Fitters check a drive belt through a round hole of 70 mm in a flat aluminium cover 6 mm thick. Design what closes that hole. Three M4 threads run through the cover on an 88 mm circle round the hole's centre, evenly spaced. Their far side opens toward the moving belt, so no screw may stick out there.

It sits on a robot's forearm in a dusty packing hall. The belt room is dry and there is no pressure, so it only has to keep out dust and fingers. It is taken off at each service with a hexagon key, and moves with the arm, so keep it light. 400 are needed each year.

Nothing loads this piece but its own screws, so a flat disc will do. It is laser-cut from 5052 aluminium, tumbled to take off the sharp edge, and painted.

At 104 mm across, it overlaps the 70 mm hole by 17 mm all round. That wide flat contact keeps out dust without a gasket. The three 4.5 mm holes keep about 6 mm of metal to the rim, and the 7 mm screw heads lie fully on the disc.

The disc is 3 mm thick. An M4 × 8 screw then reaches 5 mm into the 6 mm cover and ends 1 mm short of its inner face, clear of the belt. Three equally spaced screws also mean that the cap fits in any of three positions.

The part in build123d (millimetres):

```python
"""Inspection cap."""

import math
from collections import namedtuple
from build123d import *

CLEARANCE = {3: 3.4, 4: 4.5, 5: 5.5, 6: 6.6, 8: 9, 10: 11, 12: 13.5, 16: 17.5, 20: 24, 24: 26}  # ISO 273
Bolts = namedtuple("Bolts", "count size circle length")
RDC_LID_T = 3
CAP_D = 104


def polar(radius, angle, centre=(0, 0)):
    return centre[0] + radius * math.cos(math.radians(angle)), centre[1] + radius * math.sin(math.radians(angle))


def circle_of(bolts, start=0.5):
    """A ring of holes, the first so many pitches past +x."""
    return [polar(bolts.circle / 2, (k + start) * 360 / bolts.count) for k in range(bolts.count)]


def flat_plate(face, thickness, *holes, edge=0):
    """A plate with through holes, each kind given as (spots, diameter); edge: the chamfer round its outline."""
    with BuildPart() as plate:
        extrude(face, thickness)
        if edge:
            chamfer(plate.faces().filter_by(Plane.XY).edges(), edge)
        for spots, d in holes:
            with Locations(*spots):
                Hole(d / 2)
    return plate.part


CAP_BOLTS = Bolts(3, 4, 88, 8)

result = flat_plate(Face(Wire.make_circle(CAP_D / 2)), RDC_LID_T, (circle_of(CAP_BOLTS), CLEARANCE[CAP_BOLTS.size]))
```
